The lower of two parallel plates that form the body of a crop-spraying drone. The arms are held between them. Datum: plate centre, y towards the tail, mm.

- Four arms on the diagonals: M5 screws at 184, 222 and 260 from the centre, 37.5 to each side; two 6 mm spring pins at 241, 37.5 to each side. Each arm pulls outward with up to 9.5 kN in the plate's plane.
- Four landing legs below, which also carry the tank, about 1,100 N in all at full thrust: pairs of M6, 18 apart, centred on (±134, ±233), at (±126.8, ±238.6) and (±141.1, ±227.6).
- M4: side beams (±140, ±55), spacers (±84, ±266), circuit board (±22, ±46).
- M3: flow meters at (66 ± 12, −40) and (−66 ± 12, 40).
- Antennas with M6 studs at (±250, −177).
- Lead grommets for 20 mm holes at (±109, ±16) and (0, ±122).
- Batteries in their cradles take the space beyond x = ±154 for |y| < 93.5, with 7 mm corner radii, and beyond x = ±185 for |y| < 113; a cover limits y to ±289.
- Wet, outdoors; 150 a year.

The arms' pull decides the thickness. If the screws' friction gave nothing, two pins would share 9.5 kN: 4.75 kN over 6 × 3 mm is 264 MPa, below the bearing yield of 6061-T6, about 380 MPa. So 3 mm sheet is enough.

Laser cutting suits 150 flat plates with this many holes, since it needs no tool. The pin holes are finished in a jig, because the pins must fit while the screws have clearance: 5.5 mm for M5, 4.5 for M4, 6.6 for M6.

The outline follows its neighbours. It is waisted to x = ±154 between the batteries, and ends at y = ±283, inside the cover. Four ears reach x = ±262; the front two carry the antennas. Corners have 8 mm radii, and both rims a 0.3 mm chamfer so that hands and leads meet no sharp edge. The plate is anodised against the wet.

The model, in build123d:

```python
"""Bottom plate. Its lower face lies at z = 0."""

import math
from functools import cache
from typing import NamedTuple
from build123d import *

UP = (Align.CENTER, Align.CENTER, Align.MIN)
PZ = (0, 0, 1)
NZ = (0, 0, -1)
BOTH = (-1, 1)
CLEAR = {3: 3.4, 4: 4.5, 5: 5.5, 6: 6.6}  # ISO 273 clearance holes
EDGE_BREAK = 0.3  # chamfer on both rims


class Bore(NamedTuple):
    """A drilled hole: its mouth, its way in, diameter and depth. With a pitch it is tapped so deep, and drilled on by run_out pitches."""
    at: tuple
    along: tuple
    d: float
    depth: float
    pitch: float = 0
    run_out: float = 3


def sin(degrees):
    return math.sin(math.radians(degrees))


def cos(degrees):
    return math.cos(math.radians(degrees))


def tan(degrees):
    return math.tan(math.radians(degrees))


def corners(x, y):
    return [(i * x, j * y) for i in BOTH for j in BOTH]


ARM_Z = 676  # height of every arm's axis
ROOT_ANGLES = (-135, -45, 45, 135)
BAY = 50  # between the plates
PLATE_T = 3
FLOOR_Z = ARM_Z - BAY / 2 - PLATE_T
BODY_X, BODY_Y = 154, 283  # half the waist, half the length
PLATE_NOSE = [(131, BODY_Y), (192, 243)]
PLATE_WAIST = [(180, 120), (BODY_X, 94)]
FLOOR_EAR = [(262, 186), (262, 166)]
PLATE_R = 8
BEAM_SCREWS = [(BODY_X - 14, y) for y in (-55, 55)]
POST_AT = corners(84, 266)  # spacers between the plates
LEAD_HOLE_D, PACK_LEAD_X, PACK_LEAD_Y, LEAD_Y = 20, 109, 16, 122  # where leads pass the bottom plate
METER_AT, METER_SCREWS = (66, -40), [(-12, 0), (12, 0)]
ANTENNA_AT = [(-250, -177), (250, -177)]
ROOT_IN = 170  # radius of each arm's inner end
ROOT_SCREWS = [(x, j * 37.5) for x in (14, 52, 90) for j in BOTH]
SPRING_PIN_D = 6
ROOT_PINS = [(71, y) for _, y in ROOT_SCREWS[:2]]  # they take the arm's bending off the screws' friction
TRACK = 800
LOOP_LEAN = 23
LEG_SPLAY = 27
LOOP_U = 580
SLEEVE_D = 34
SKID_Z = SLEEVE_D / 2
TOP_V = (FLOOR_Z - SKID_Z) / cos(LOOP_LEAN)
LEG_TOP = (TRACK / 2 - TOP_V * sin(LOOP_LEAN), LOOP_U - TOP_V * tan(LEG_SPLAY))
LEG_WAY = (cos(LEG_SPLAY) * sin(LOOP_LEAN), sin(LEG_SPLAY), -cos(LEG_SPLAY) * cos(LOOP_LEAN))  # down a leg at +x, +y
LEG_HEADING = math.degrees(math.atan2(LEG_WAY[1], LEG_WAY[0]))
FOOT_SCREWS = [(3, -9), (3, 9)]
BOARD_POSTS = corners(22, 46)
HALVES = [Rot(0, 0, 0), Rot(0, 0, 180)]  # the side at +x, and the side at -x
ROOTS = [Rot(0, 0, angle) * Pos(ROOT_IN, 0, ARM_Z) for angle in ROOT_ANGLES]
FEET = [half * Pos(LEG_TOP[0], j * LEG_TOP[1], FLOOR_Z) * Rot(0, 0, j * LEG_HEADING) for half in HALVES for j in BOTH]


def spot(place, *at):
    """A point of a placed piece, in the frame that holds it."""
    return tuple((place * Pos(*at)).position)


ROOT_BOLTS = [spot(root, x, y)[:2] for root in ROOTS for x, y in ROOT_SCREWS]
ROOT_PINS_AT = [spot(root, x, y)[:2] for root in ROOTS for x, y in ROOT_PINS]
PLATE_PIN_HOLES = [Bore((x, y, PLATE_T), NZ, SPRING_PIN_D, PLATE_T + 3) for x, y in ROOT_PINS_AT]
PACK_LEAD_AT, SMALL_LEAD_AT = corners(PACK_LEAD_X, PACK_LEAD_Y), [(0, -LEAD_Y), (0, LEAD_Y)]
BEAM_BOLTS = [spot(half, x, y)[:2] for half in HALVES for x, y in BEAM_SCREWS]
FOOT_BOLTS = [spot(foot, x, y)[:2] for foot in FEET for x, y in FOOT_SCREWS]
METER_BOLTS = [spot(half * Pos(*METER_AT), x, y)[:2] for half in HALVES for x, y in METER_SCREWS]


def outline(points, plane=Plane.XY):
    """A face within corners (x, y) or (x, y, radius)."""
    clockwise = sum(p[0] * q[1] - p[1] * q[0] for p, q in zip(points, [*points[1:], points[0]])) < 0
    with BuildSketch(plane) as face:
        with BuildLine():
            Polyline([p[:2] for p in points[::-1 if clockwise else 1]], close=True)
        make_face()
        for x, y, r in (p for p in points if len(p) > 2 and p[2]):
            fillet(face.vertices().sort_by_distance((x, y, 0))[0], r)
    return face.sketch


def mirrored(half):
    """The corners of an outline that is alike on both sides of x = 0."""
    return [*half, *((-p[0], *p[1:]) for p in half[::-1] if p[0])]


def fourfold(quarter):
    """The corners of an outline that is alike in all four quarters."""
    return mirrored([*quarter, *((p[0], -p[1], *p[2:]) for p in quarter[::-1])])


def drill(holes):
    """Cuts the holes in the part that is being built."""
    for hole in holes:
        with Locations(Plane(hole.at, z_dir=hole.along)):
            Cylinder(hole.d / 2, hole.depth, align=UP, mode=Mode.SUBTRACT)
            if hole.pitch:
                Cylinder((hole.d - hole.pitch) / 2, hole.depth + hole.run_out * hole.pitch, align=UP, mode=Mode.SUBTRACT)


def plate_outline(ear):
    return fourfold([(x, y, PLATE_R) for x, y in PLATE_NOSE + ear + PLATE_WAIST])


@cache
def make_bottom_plate(edge=EDGE_BREAK):
    with BuildPart() as plate:
        extrude(outline(plate_outline(FLOOR_EAR)), PLATE_T, dir=PZ)
        if edge:
            chamfer(plate.edges().filter_by(Plane.XY), edge)
        for d, spots in ((CLEAR[5], ROOT_BOLTS), (CLEAR[4], BEAM_BOLTS + POST_AT + BOARD_POSTS), (CLEAR[6], FOOT_BOLTS + ANTENNA_AT), (CLEAR[3], METER_BOLTS), (LEAD_HOLE_D, PACK_LEAD_AT + SMALL_LEAD_AT)):
            with Locations(spots):
                Hole(d / 2)
        drill(PLATE_PIN_HOLES)
    return plate.part


result = make_bottom_plate()
```
